- Floor, inner sides and rear wall of an orbital shaker's body.
- Datum in mm: x from the centre, y to the rear, z from the bench.
- An iron drive frame stands on the floor, with M4 threads at (±130,-89), (±130,139), (0,-42) and (±65,100). The first four also take 10 mm high feet; one foot carries up to 72 N.
- Power supply: M3 threads at (-117,-28) and (-117,52).
- Snap-in mains inlet: opening 30 wide, 38 high, centred at x=-99, y=157, z=51.
- M4 earth studs at (-70,145), (85,-92) and (114,-22); M3 clip stud at (114,22).
- A housing comes down over it: 317 wide inside, roof underside at z=89.5, nose underside ending at y=-132, z=22. M4 screws enter through its roof at (±130,-60) and (±130,115).
- IP 40; wiped with detergent or 70% ethanol.
- 1,500 a year.

The pan has to join frame, feet, inlet and housing, and close the body from below. The iron frame stands directly over the feet, so their 72 N only squeezes the floor. Thin sheet is therefore enough: 1.2 mm DC01, laser cut, bent from one blank and powder coated.

- **Ledges:** the sides turn inward by 24 mm at the top, under the housing's roof. Their 5.4 mm holes take clinched M4 nuts, so the housing is screwed on from above.
- **Front:** the floor rises at 30 degrees from y=-108 to meet the nose's underside.
- **Lips:** a 12.5 mm channel remains between each side and the housing. A lip at the front closes it to within 0.5 mm.
- **Corners:** an inside bend radius of 0.6 mm keeps the openings where bends meet small, as IP 40 shuts out a 1 mm wire.
- **Studs:** earth and clip studs are clinched into plain round holes, for a metal path to earth.

The part in CadQuery (millimetres):

```python
"""Pan."""

from math import cos, radians, sin, tan
import cadquery as cq

WIDTH = 320
HEM = 22
TOP = 91
SKIN = 1.5
SLOPE = 30
SEAM = 0.2  # between the folded flanges
PAN_W, PAN_FRONT, PAN_RAMP, PAN_REAR, PAN_LEDGE, PAN_T = 292, -131, -108, 157, 24, 1.2
PAN_R = 0.6  # tight bends keep the corner gaps under 1 mm (IP 40)
FOOT_H = 10
FLOOR = FOOT_H + PAN_T
FEET = [(x, y) for y in (-89, 139) for x in (-130, 130)]
HOUSING_SCREWS = [(x, y) for y in (-60, 115) for x in (-130, 130)]
INLET, INLET_CUT = (-99, PAN_REAR, 51), (30, 38)
SUPPLY = (-117, 12)
SUPPLY_SCREWS = [(0, -40), (0, 40)]
EARTH_STUDS = [(-70, 145), (85, -92), (114, -22)]
PAN_CLAMP = (114, 22)
M3_CLEAR = 3.4
M4_CLEAR = 4.5
CLINCH_HOLE = 5.4
BASE_SCREWS = [(0, -42), (-65, 100), (65, 100)]


def bent(workplane, points, t, r):
    """The section of bent sheet with inner radius r; the points run anticlockwise along its outer face."""
    corners = [cq.Vector(*p) for p in points]
    ways = [(b - a).normalized() for a, b in zip(corners, corners[1:])]
    inward = [cq.Vector(-way.y, way.x) * t for way in ways]
    bends = []
    for i, corner in enumerate(corners[1:-1]):
        setback = (r + t) * tan(ways[i].getAngle(ways[i + 1]) / 2)
        bends.append((corner - ways[i] * setback, corner + ways[i + 1] * setback))

    section = workplane.moveTo(corners[0].x, corners[0].y)
    for start, end in bends:
        section = section.lineTo(start.x, start.y).tangentArcPoint(end, relative=False)
    section = section.lineTo(corners[-1].x, corners[-1].y)
    inner = corners[-1] + inward[-1]
    section = section.lineTo(inner.x, inner.y)
    for i, (start, end) in reversed(list(enumerate(bends))):
        start, end = start + inward[i], end + inward[i + 1]
        section = section.lineTo(end.x, end.y).tangentArcPoint(start, relative=False)
    inner = corners[0] + inward[0]
    return section.lineTo(inner.x, inner.y).close()


half, top, relief, rise = PAN_W / 2, TOP - SKIN, PAN_R + PAN_T + SEAM, tan(radians(SLOPE))
lip, step = PAN_FRONT + PAN_R + PAN_T, PAN_RAMP - SEAM
along = [(PAN_FRONT, FOOT_H + (PAN_RAMP - PAN_FRONT) * rise), (PAN_RAMP, FOOT_H), (PAN_REAR, FOOT_H), (PAN_REAR, top - SEAM)]
across = [(PAN_LEDGE - half, top), (-half, top), (-half, FOOT_H), (half, FOOT_H), (half, top), (half - PAN_LEDGE, top)]
cheek = [(lip, FOOT_H + (PAN_RAMP - lip) * rise), (PAN_RAMP - relief / rise, FOOT_H + relief),
         (PAN_REAR, FOOT_H + relief), (PAN_REAR, top - relief), (step, top - relief), (step, top - SEAM), (lip, top - SEAM)]

# The flat parts of ramp, floor and rear wall end where the bends begin
bend = PAN_R + PAN_T
setback = bend * tan(radians(SLOPE / 2))
ramp = [along[0], (PAN_RAMP - setback * cos(radians(SLOPE)), FOOT_H + setback * sin(radians(SLOPE)))]
rear = [(PAN_REAR, FOOT_H + bend), along[-1]]
web_front, web_rear = PAN_RAMP + setback, PAN_REAR - bend

# Lips shut the channels between pan and housing
side = bent(
    cq.Workplane("XY", origin=(0, 0, HEM + 1)),
    [(half - PAN_T, lip + 5), (half - PAN_T, PAN_FRONT), (WIDTH / 2 - SKIN - 0.5, PAN_FRONT)],
    PAN_T, PAN_R,
).extrude(top - SEAM - HEM - 1)
# The sides close the corners of the folded box
side = side.union(cq.Workplane("YZ", origin=(half - PAN_T, 0, 0)).polyline(cheek).close().extrude(PAN_T))

pan = bent(cq.Workplane("YZ"), along, PAN_T, PAN_R).extrude(half - PAN_R - PAN_T - SEAM, both=True)
for flange in (ramp, rear):
    pan = pan.union(bent(cq.Workplane("YZ"), flange, PAN_T, PAN_R).extrude(half - PAN_T - SEAM, both=True))
pan = (
    pan.union(
        bent(cq.Workplane("XZ", origin=(0, (web_front + web_rear) / 2, 0)), across, PAN_T, PAN_R)
        .extrude((web_rear - web_front) / 2 - SEAM, both=True)
    )
    .union(side)
    .union(side.mirror("YZ"))
)

pan = (
    pan.copyWorkplane(cq.Workplane("XY", origin=(0, 0, FLOOR)))
    .pushPoints(FEET + BASE_SCREWS).hole(M4_CLEAR, PAN_T)
    .pushPoints([(SUPPLY[0] + x, SUPPLY[1] + y) for x, y in SUPPLY_SCREWS]).hole(M3_CLEAR, PAN_T)
    .pushPoints(EARTH_STUDS).hole(4, PAN_T)
    .pushPoints([PAN_CLAMP]).hole(3, PAN_T)
    .copyWorkplane(cq.Workplane("XY", origin=(0, 0, top)))
    .pushPoints(HOUSING_SCREWS).hole(CLINCH_HOLE, PAN_T)
    .cut(cq.Workplane("XZ", origin=INLET).rect(*INLET_CUT).extrude(PAN_T))
)

result = pan
```
